A half-round welded steel hood covers the turbine's runner, and each of its two ends needs a wall. At 40 turbines a year that makes 80 walls.

The datum is the shaft's axis, which lies in the joint between hood and casing, and the runner chamber's middle plane. The rolled hood shell has an inside radius of 362 mm and ends 180 mm from the middle. A half-ring that seals round the shaft, 120 mm in outside radius, passes through the wall.

Below, the wall stands on the casing's deck, whose opening ends 172 mm from the middle. The hood's 18 mm flange lies against its outer face, at 180 mm.

After welding, the hood's underside is machined flat and bolted down metal to metal with sealant, so nothing may stand proud of it. Inside there is heavy spray at atmospheric pressure.

With no pressure to hold, this is a spray wall that also ties shell, flange and shaft seal together. I cut it from flat S235 plate, which welds to all three.

Its outline is half a disc of 362 mm radius with a half-round opening of 120 mm radius. The disc fits inside the shell, with its outer face level with the shell's end. At 8 mm the plate exactly fills the space from the deck opening's edge at 172 mm to the flange at 180 mm. It therefore rests on the deck and does not overhang the opening.

The seam between plate and flange comes out in the joint face. A bead laid on that face would be cut away when it is machined. So the straight lower edge is ground to a 5 mm bevel at 45° on its outer side. The weld lies in this groove, and enough of it remains after the underside has been faced flush.

The model, in CadQuery:

```python
"""Hood side. The origin lies on the shaft's axis, with y up; z = 0 is the inner face, 172 mm from the runner chamber's middle plane, and z points outward."""

import cadquery as cq

HOOD_R = 370
HOOD_T = 8
WELD_BEVEL = 5
LABYRINTH_R = 120

side = (
    cq.Workplane("XY")
    .moveTo(HOOD_R - HOOD_T, 0)
    .threePointArc((0, HOOD_R - HOOD_T), (-(HOOD_R - HOOD_T), 0))
    .lineTo(-LABYRINTH_R, 0)
    .threePointArc((0, LABYRINTH_R), (LABYRINTH_R, 0))
    .close()
    .extrude(HOOD_T)
)

bevel = (
    cq.Workplane("YZ")
    .polyline([(0, HOOD_T - WELD_BEVEL), (WELD_BEVEL, HOOD_T), (0, HOOD_T)])
    .close()
    .extrude(HOOD_R, both=True)
)
side = side.cut(bevel)  # for the seam to the flange, which is faced flush

result = side
```
